Background: a shopping cart's hinged crate rack slopes forwards by 6.7° and rests on two rails. Crates must not slide off its front, and the rack must not shift sideways off the rails.

Requirements for the part across its front end, measured from the tops of the rack's wires there:

- Five 5 mm wires, at the middle and at 56 and 112 mm to each side, carry it.
- The rails' inner faces are 257 mm apart. Their tops lie 8 mm below the wires' tops, and they are 20 mm high.
- Sideways play of the rack: 2 to 5 mm each way.
- The rack is lifted by hand about a hinge 612 mm behind. When it is dropped, the part must find its place between the rails by itself.
- A 25 kg crate leans on it with about 30 N.
- 20,000 a year, outdoors.

Both jobs fit one rod. Laid across the tops of the wires, it is a lip; with its ends turned down between the rails, it is also the sideways stop.

I use 6 mm C9D rod. The crate's 30 N is small for it, as the rod is welded to a wire every 56 mm. The lip is as high as the rod is thick, 6 mm. That holds a crate with a square foot, but one with a well-rounded foot can ride over it. A higher lip would need a second rod or more bends.

The bends have a 10 mm radius, and past them the rod is about 251 mm wide, which leaves some 3 mm of play to each rail. The ends reach about 14 mm below the rails' tops. They also toe in by 15°, so their tips are some 7 mm clear on each side and guide the rack home when it drops. The rod is cut, chamfered and bent, and plated after welding.

The model, in FreeCAD:

```python
"""Rack nose. Lies on the wires as a lip for crates; its ends turn down between the rails and keep the rack on them.
z = 0 is the rod's centre line, 3 mm above the tops of the wires."""

import math

import FreeCAD as App
import Part
from FreeCAD import Vector

ROD = 6
WIRE_R = 10
RACK_WIRES = 5
RACK_PITCH = 56
RACK_CORNER = 13.5
RACK_LEG = 25
RACK_TOE = 15
RACK_HALF = (RACK_WIRES - 1) * RACK_PITCH / 2


def rack_nose_path():
    corner = RACK_HALF + RACK_CORNER
    toe = math.radians(RACK_TOE)
    # Distance from each sharp corner to the ends of its bend
    setback = WIRE_R * math.tan(math.radians(90 + RACK_TOE) / 2)
    flat = corner - setback
    bend_y, bend_z = corner - setback * math.sin(toe), -setback * math.cos(toe)
    end_y, end_z = corner - RACK_LEG * math.sin(toe), -RACK_LEG * math.cos(toe)
    # Middle of each bend
    middle = math.radians(90 - RACK_TOE) / 2
    mid_y, mid_z = flat + WIRE_R * math.cos(middle), WIRE_R * (math.sin(middle) - 1)
    edges = [
        Part.LineSegment(Vector(0, -end_y, end_z), Vector(0, -bend_y, bend_z)),
        Part.Arc(Vector(0, -bend_y, bend_z), Vector(0, -mid_y, mid_z), Vector(0, -flat, 0)),
        Part.LineSegment(Vector(0, -flat, 0), Vector(0, flat, 0)),
        Part.Arc(Vector(0, flat, 0), Vector(0, mid_y, mid_z), Vector(0, bend_y, bend_z)),
        Part.LineSegment(Vector(0, bend_y, bend_z), Vector(0, end_y, end_z)),
    ]
    return Part.Wire([edge.toShape() for edge in edges])


path = rack_nose_path()
d = ROD

start = path.Vertexes[0].Point
direction = path.Edges[0].tangentAt(0)

profile = Part.Wire(Part.Circle(start, direction, d / 2).toShape())
result = path.makePipeShell([profile], True, False)
Part.show(result)
```
